A push rod tilts a robot's upper arm through this pin, which stands still in two aluminium ears while the rod's eye rocks on it by up to 60° each way under as much as 20.6 kN, push and pull. From the middle of the rod, the eye's roller bearing has an inner ring of 25 mm bore reaching 15 mm to both sides; on the outer side an ear with a 30 mm bore spans 23 to 43 mm and ends in a round recess of 36 mm, and on the inner side a loose spacer, its 20.2 mm bore chamfered 0.5 mm, fills 15 to 22 mm, followed by an ear with a 20 mm bore to 36 mm and an M16 thread beyond. Only the outer side can be reached, the inner ring must be clamped, and 500 are needed yearly.

The pin must go in from one side, so its diameters fall in steps: 30, 25 and 20 mm, then M16. Each journal has a lead-in of 0.5 mm and 0.02 mm of play in its ear. Both ears carry the load on ground journals, and the thread only clamps. It goes in with anaerobic locking compound, so that the rocking load cannot work it loose.

The shoulder at the 30 mm step presses the inner ring against the spacer and the inner ear. Two details make sure of that. The 25 mm length stops 0.5 mm short of the ring's end, and the 34 mm head stays 0.5 mm clear of the recess floor.

Taken between the middles of the ears, 20.6 kN bends the pin with about 316 N m, or 206 MPa in the 25 mm section. The step down to 20 mm sees about the same. Heat-treated 42CrMo4 bar bears that reversing load in the plain 25 mm section, but not at a step with a sharp inner corner: that raises the stress about 2.2 times, to some 440 MPa, and such bar endures about 400 MPa. So the corner has a radius of 1 mm, which keeps the stress down to about 365 MPa and clears the spacer's chamfer. The head is 6 mm thick and has two 5 mm holes for a pin spanner, so it fits the recess.

CAD program (build123d, mm):

```python
"""Rod pin."""

import math
from collections import namedtuple
from functools import cache
from build123d import *

ROD_Y = -28
DRAFT = 1.5
LEAD_IN = 0.5
CLOSE_PLAY = 0.02
KEYS = {3: (3, 1.8), 4: (4, 2.5), 5: (5, 3), 8: (7, 4)}  # DIN 6885 by width: height, depth in the shaft
BEARINGS = {  # bore, outside, width, grams, kind
    "32920": (100, 140, 25, 1150, "taper roller bearing"),
    "61824": (120, 150, 16, 510, "sealed C4 ball bearing"),
    "NJ205": (25, 52, 15, 140, "cylindrical roller bearing"),
    "6202": (15, 35, 11, 45, "C3 ball bearing"),
    "30205": (25, 52, 16.25, 150, "taper roller bearing"),
    "NNF5005": (25, 47, 30, 230, "sealed double-row full-complement cylindrical roller bearing"),  # bears 60 kN at rest, three times the rod's force at peak torque
    "61918": (90, 125, 18, 590, "sealed C4 ball bearing"),
    "61914": (70, 100, 16, 350, "C4 ball bearing"),
    "6000": (10, 26, 8, 19, "C3 ball bearing"),
    "61810": (50, 65, 7, 52, "C4 ball bearing"),
    "3204": (20, 47, 20.6, 160, "double-row ball bearing"),
    "608": (8, 22, 7, 12, "C3 ball bearing"),
    "609": (9, 24, 7, 14, "C3 ball bearing"),
    "3002": (15, 32, 13, 43, "double-row ball bearing"),
}
PRESSURE_ANGLE = 20


def polar(r, angle, about=(0, 0)):
    return about[0] + r * math.cos(math.radians(angle)), about[1] + r * math.sin(math.radians(angle))


def ring(r, count, start=0, about=(0, 0)):
    return [polar(r, start + 360 * k / count, about) for k in range(count)]


def lean(height, angle=DRAFT):
    return height * math.tan(math.radians(angle))


ROD_PIN_SHANK = 30
ROD_PIN_PILOT = (20, 14)
ROD_PIN_THREAD = (16, 18)
ROD_PIN_ROUND = 1  # radius in the inner corner of the step from 25 to 20 mm; it clears the spacer's chamfer
HOUSING_HALF = 75


def level(z, plane=Plane.XY):
    return plane.offset(z)


def hull(*discs):
    """The outline of a belt round discs (x, y, r), given counter-clockwise."""
    normals = []
    for (x0, y0, r0), (x1, y1, r1) in zip(discs, discs[1:] + discs[:1]):
        normals.append(math.degrees(math.atan2(y1 - y0, x1 - x0) - math.acos((r0 - r1) / math.hypot(x1 - x0, y1 - y0))))
    edges = []
    for k, disc in enumerate(discs):
        start, end, following = normals[k - 1], normals[k], discs[(k + 1) % len(discs)]
        if disc[2]:
            edges.append(Edge.make_three_point_arc(*(polar(disc[2], a, disc) for a in (start, start + (end - start) % 360 / 2, end))))
        edges.append(Edge.make_line(polar(disc[2], end, disc), polar(following[2], end, following)))
    return Face(Wire(edges))


def outline(*corners):
    """A polygon; a corner (x, y, r) is rounded."""
    turn = sum(a[0] * b[1] - a[1] * b[0] for a, b in zip(corners, corners[1:] + corners[:1]))
    with BuildSketch() as sketch:
        Polygon(*[c[:2] for c in corners[::1 if turn > 0 else -1]], align=None)
        for corner in corners:
            if corner[2:]:
                fillet(sketch.vertices().sort_by_distance((*corner[:2], 0))[0], corner[2])
    return sketch.face()


def oblong(width, height, r=0, at=(0, 0)):
    return hull(*[(at[0] + sx * (width / 2 - r), at[1] + sy * (height / 2 - r), r) for sx, sy in ((1, 1), (-1, 1), (-1, -1), (1, -1))])


def pad(face, start, end, plane=Plane.XY, draft=0, mode=Mode.ADD):
    """Extrudes a sketch between two heights on a plane; with draft it narrows toward the end."""
    return extrude(level(start, plane) * face, end - start, dir=plane.z_dir, mode=mode) if not draft else drafted(face, start, end, plane, draft, mode)


def drafted(face, start, end, plane, draft, mode):
    solid = Solid.extrude_taper(face, (0, 0, abs(end - start)), draft)
    return add(level(start, plane) * (solid if end > start else solid.mirror(Plane.XY)), mode=mode)


def section(profile):
    """(radius, z) points of a turned profile given as (diameter, z) corners; a third number chamfers the corner, and a fourth is that chamfer's angle to the axis."""
    corners = [Vector(c[0] / 2, c[1]) for c in profile]
    points = []
    for k, corner in enumerate(corners):
        beside = (corners[k - 1], corners[(k + 1) % len(corners)])
        legs = [(p - corner).normalized() * profile[k][2] for p in beside] if profile[k][2:] else [Vector()]
        slope = lean(1, profile[k][3]) if profile[k][3:] else 1
        points += [corner + Vector(leg.X, leg.Y / slope) for leg in legs]
    return [(p.X, p.Y) for p in points]


def turned(profile, plane=Plane.XY, mode=Mode.ADD):
    half = plane * (Plane.XZ * outline(*section(profile)))
    return revolve(half, Axis(plane.origin, plane.z_dir), mode=mode)


def edges_at(part, z, axis=Axis.Z):
    """The edges that lie wholly at one height."""
    height = lambda p: p.dot(axis.direction)
    return [e for e in part.edges() if all(abs(height(e @ t) - z) < 0.01 for t in (0, 0.3, 0.7, 1))]


Cut = namedtuple("Cut", "kind name plane side spots d depth sketch pitch", defaults=[None, None])


def drilled(name, plane, side, spots, d, depth):
    return Cut("drill", name, plane, side, spots, d, depth)


def pilot(cut):
    """Diameter and depth of the hole that is drilled before a tap or a reamer."""
    if cut.kind == "tap":
        return round(cut.d - cut.pitch + 0.01, 1), cut.depth + 2 * cut.pitch
    return round(cut.d - 0.2, 1), cut.depth + 1


def cutter(cut):
    """What one feature takes away, at each of its spots."""
    if cut.sketch:
        return [Solid.extrude(cut.plane * cut.sketch, cut.plane.z_dir * -cut.side * cut.depth)]
    wall = [(cut.d + 2 * LEAD_IN, 0), (cut.d, -LEAD_IN)] if cut.kind == "seat" else [(cut.d, 0)]
    wall.append((cut.d, -cut.depth))
    if cut.kind in ("tap", "ream"):
        d, depth = pilot(cut)
        wall += [(d, -cut.depth), (d, -depth)]
    hole = Solid.revolve(Plane.XZ * outline(*section([(0, 0), *wall, (0, wall[-1][1] - 0.3 * cut.d * (cut.kind == "sink"))])), 360, Axis.Z)
    return [Plane(cut.plane.from_local_coords(spot), x_dir=cut.plane.x_dir, z_dir=cut.plane.z_dir * cut.side) * hole for spot in cut.spots]


def machine(cuts):
    """Cuts the listed features from the part in hand: faces, then bores, then holes."""
    for kinds in (("face", "pocket"), ("seat", "bore", "slot"), ("drill", "ream", "tap"), ("sink",)):
        if tools := [tool for cut in cuts if cut.kind in kinds for tool in cutter(cut)]:
            add(tools, mode=Mode.SUBTRACT)


def tip_d(teeth):
    return teeth.module * (teeth.count + 2 + 2 * teeth.shift)


def gap_half_angle(module, count, shift, thinning, r):
    """Half the angle of the gap between two involute teeth, at radius r."""
    alpha = math.radians(PRESSURE_ANGLE)
    local = math.acos(min(module * count / 2 * math.cos(alpha) / r, 1))
    tooth = (math.pi / 2 + 2 * shift * math.tan(alpha) - thinning / module) / count + math.tan(alpha) - alpha - math.tan(local) + local
    return math.degrees(math.pi / count - tooth)


def hob(teeth):
    """Cuts involute teeth round z, with a tooth on +x."""
    m, count, shift = teeth[:3]
    root, top = m * (count / 2 - 1.25 + shift), tip_d(teeth) / 2 - 0.01
    foot = max(root, m * count / 2 * math.cos(math.radians(PRESSURE_ANGLE)))
    radii, pitch, edges = (root, foot, 0.55 * foot + 0.45 * top, top), 360 / count, []
    flank = lambda gap, side: [polar(r, (gap + 0.5) * pitch + side * gap_half_angle(m, count, shift, teeth.thinning, r)) for r in radii]
    for gap in range(count):
        falling, rising = flank(gap, -1), flank(gap, 1)
        edges += [Edge.make_three_point_arc(*falling[:0:-1]), *[Edge.make_line(a, b) for a, b in ((falling[1], falling[0]), (falling[0], rising[0]), rising[:2]) if a != b],
                  Edge.make_three_point_arc(*rising[1:]), Edge.make_three_point_arc(rising[3], polar(top, (gap + 1) * pitch), flank(gap + 1, -1)[3])]
    pad(Face(Wire.make_circle(top + 1), [Wire(edges)]), teeth.start, teeth.end, mode=Mode.SUBTRACT)


def keyway_top(d, width):
    return d / 2 + KEYS[width][0] - KEYS[width][1] + 0.2


def keyway(d, width, start, end):
    top = keyway_top(d, width)
    pad(oblong(top, width, at=(top / 2, 0)), start, end, mode=Mode.SUBTRACT)


Round = namedtuple("Round", "profile teeth cuts keyway", defaults=[None, (), None])


def round_part(piece):
    with BuildPart() as part:
        turned(piece.profile)
        machine(piece.cuts)
        if piece.keyway:
            heights = [corner[1] for corner in piece.profile]
            keyway(*piece.keyway, min(heights), max(heights))
        if piece.teeth:
            hob(piece.teeth)
    return part.part


def stepped(start, *steps, bore=0):
    """The profile of a shaft from z = start through steps (diameter, to), with a lead-in at both ends."""
    points, z = [], start
    for d, end in steps:
        points += [(d, z), (d, end)]
        z = end
    points[0], points[-1] = (*points[0], LEAD_IN), (*points[-1], LEAD_IN)
    lead = (LEAD_IN,) if bore else ()
    return [(bore, start, *lead), *points, (bore, z, *lead)]


ROD_BEARING_Y = ROD_Y - BEARINGS["NNF5005"][2] / 2, ROD_Y + BEARINGS["NNF5005"][2] / 2
ROD_SLOT = ROD_Y - 23, ROD_Y + 23
SPACER_Y = ROD_SLOT[1] - 1
ROD_THREAD_Y = SPACER_Y + ROD_PIN_PILOT[1] + 3


def rod_pin():
    """Journalled in both ears of the housing's tail; its thread only clamps the bearing's inner ring.
    z runs from the head toward the thread, and the middle of the rod lies at z = ROD_Y."""
    head, (pilot_d, _), (thread_d, length) = -HOUSING_HALF + 3.5, ROD_PIN_PILOT, ROD_PIN_THREAD
    profile = stepped(head - 6, (34, head), (ROD_PIN_SHANK - CLOSE_PLAY, ROD_BEARING_Y[0]), (BEARINGS["NNF5005"][0], ROD_BEARING_Y[1] - 0.5),
                      (pilot_d - CLOSE_PLAY, ROD_THREAD_Y - 4), (thread_d - 3, ROD_THREAD_Y), (thread_d, ROD_THREAD_Y + length))
    for corner in (4, 6, 8):  # each journal is led into its bore
        profile[corner] += (LEAD_IN,)
    return Round(profile, cuts=[drilled("spanner holes", level(head - 6), -1, ring(8, 2), 5, 7)])


@cache
def make_rod_pin():
    with BuildPart() as part:
        add(round_part(rod_pin()))
        step = edges_at(part, ROD_BEARING_Y[1] - 0.5)
        fillet(min(step, key=lambda edge: edge.length), ROD_PIN_ROUND)  # the shorter edge is the inner corner
    return part.part


result = make_rod_pin()
```
